Inside the hollow aluminium beam of a take-out robot, something has to spread the load of the bolts that hold the beam to its foot. It lies on the beam's floor, 7.5 mm thick, in a cell 67 mm wide, and enters from above through a window of 88 × 65 mm with 8 mm corner radii. From the window's centre, four M12 bolts stand at ±22 mm both ways and two M10 screws at ±28 mm along the beam. Each M12 is tightened to about 40 kN; the robot's weight adds up to about 500 N m along the beam. Dry hall, 300 a year.

An M12 head bears on about 111 mm² round its hole, so 40 kN would press the aluminium floor with 360 N/mm², more than 6063 stands. A common steel plate under all six heads cures that. At 80 × 62 mm, less its holes, it offers about 4,200 mm², and the four M12 then press the floor with roughly 38 N/mm².

The outline nearly fills the window and drops through it with play: 4 mm at each end and 1.5 mm at each side, with 4 mm corner radii. The M12 heads, 18 mm across, just reach the long edges. Mild steel 12 mm thick keeps the plate stiff between the bolts. The outline is laser cut and the holes are drilled in a jig, 13.5 mm for M12 and 11 mm for M10. It needs no locating fit, because the bolts centre it.

The part in CadQuery (millimetres):

```python
"""Foot plate."""

import cadquery as cq

CLEARANCE = {3: 3.4, 4: 4.5, 5: 5.5, 6: 6.6, 8: 9, 10: 11, 12: 13.5}

FOOT_R = 4
FOOT_PLATE = (80, 62)
FOOT_PLATE_T = 12
FOOT_SQUARE = 44
FOOT_SPREAD = 28

plate = (
    cq.Workplane("XY")
    .rect(*FOOT_PLATE)
    .extrude(FOOT_PLATE_T)
    .edges("|Z")
    .fillet(FOOT_R)
    .faces(">Z")
    .workplane(origin=(0, 0, FOOT_PLATE_T))
    .pushPoints([(-FOOT_SPREAD, 0), (FOOT_SPREAD, 0)])
    .hole(CLEARANCE[10])
    .faces(">Z")
    .workplane(origin=(0, 0, FOOT_PLATE_T))
    .rarray(FOOT_SQUARE, FOOT_SQUARE, 2, 2)
    .hole(CLEARANCE[12])
)

result = plate
```
